This worm lifts a drone's landing leg, and must hold the leg by itself when the motor is off, with 193 N along its axis on a hard landing. Heights count from its lower end: a steel sector of module 0.8 and 8.8 mm pitch radius turns about an axis 7.1 mm up and 13.4 mm to the side, a nylon housing offers 5.2 mm bearings below 2.55 mm and above 11.8 mm with a well 11.4 mm wide between them, and the gear motor's face stands at 15.1 mm, with a 3 mm D-shaft reaching 10 mm down whose flat lies 1 mm from its axis. The motor is not screwed down, and has about 0.1 mm of play to each side in its bed. The mesh is greased, the motor gives up to 0.07 N m, and 20,000 are needed a year.

Holding without power sets the thread: a single start with 2.5 mm of lead on a 9.2 mm pitch diameter climbs at 5 degrees. It locks as long as friction in the mesh stays above about 0.08, which needs a trial in grease and vibration.

The thread is 8 mm long and centred on the sector. Its ends are chamfered by 1.8 mm to remove feather edges. It is case hardened for wear, while the rest stays soft and tough. 16MnCr5 suits that, and turns well.

The worm runs on its own 5 mm journals, so the motor's shaft carries torque only. The journals have 0.1 mm of room to each side and the shaft 0.06 mm in its bore, so the motor must stay free to shift by the other 0.04 mm. Shoulders of 7 mm take the axial load: 193 N on 17.2 mm² is 11 MPa on the nylon.

The D-shaped bore is 3.12 mm, with its flat at 1.06 mm, so it slides onto the motor's shaft. The bore is drilled and then broached.

CAD program (CadQuery, mm):

```python
"""Worm."""

import math
import cadquery as cq

HINGE = (48, 146)
MODULE = 0.8
TEETH = 22
BACKLASH = 0.1
WORM_X, WORM_Z, WORM_LENGTH, WORM_THREAD, WORM_JOURNAL = 34.6, 138.9, 13.9, (3.1, 11.1), 5
WORM_R = HINGE[0] - WORM_X - MODULE * TEETH / 2


def tan(degrees):
    return math.tan(math.radians(degrees))


WORM_LEAD, WORM_TIP, WORM_ROOT, WORM_SHOULDER = math.pi * MODULE, WORM_R + MODULE, WORM_R - 1.25 * MODULE, 0.5
WORM_GROOVE = WORM_LEAD / 2 + BACKLASH - 2.5 * MODULE * tan(20)
WORM_CHAMFER = 1.8  # it takes the feather edges off the ends of the thread
WORM_PHASE, WORM_BORE, WORM_FLAT = HINGE[1] - WORM_Z, 3.12, 1.06  # for the 3 mm D shaft of an N20


def make_worm():
    """Single start, right hand, 5 degrees of lead, so that it locks itself. Its thread is case hardened, and runs in grease."""
    low, high = WORM_THREAD
    depth, journal, shoulder = WORM_TIP + 0.1 - WORM_ROOT, WORM_JOURNAL / 2, WORM_ROOT - 0.1
    section = [(WORM_ROOT, -WORM_GROOVE / 2), (WORM_ROOT + depth, -WORM_GROOVE / 2 - depth * tan(20)),
               (WORM_ROOT + depth, WORM_GROOVE / 2 + depth * tan(20)), (WORM_ROOT, WORM_GROOVE / 2)]
    helix = cq.Wire.makeHelix(WORM_LEAD, WORM_LEAD, WORM_R)
    turn = cq.Workplane("XZ").polyline(section).close().sweep(helix, isFrenet=True)

    profile = [
        (0, 0), (journal, 0), (journal, low - WORM_SHOULDER), (shoulder, low - WORM_SHOULDER),
        (shoulder, low), (WORM_TIP, low + WORM_CHAMFER), (WORM_TIP, high - WORM_CHAMFER), (shoulder, high),
        (shoulder, high + WORM_SHOULDER), (journal, high + WORM_SHOULDER), (journal, WORM_LENGTH), (0, WORM_LENGTH),
    ]
    worm = cq.Workplane("XZ").polyline(profile).close().revolve(360, (0, 0, 0), (0, 1, 0))
    for k in range(-3, 3):
        worm = worm.cut(turn.translate((0, 0, WORM_PHASE + k * WORM_LEAD)))

    half_flat = math.sqrt((WORM_BORE / 2) ** 2 - WORM_FLAT ** 2)
    bore = (
        cq.Workplane("XY")
        .moveTo(WORM_FLAT, -half_flat)
        .lineTo(WORM_FLAT, half_flat)
        .threePointArc((-WORM_BORE / 2, 0), (WORM_FLAT, -half_flat))
        .close()
        .extrude(WORM_LENGTH)
    )
    return worm.cut(bore)


result = make_worm()
```
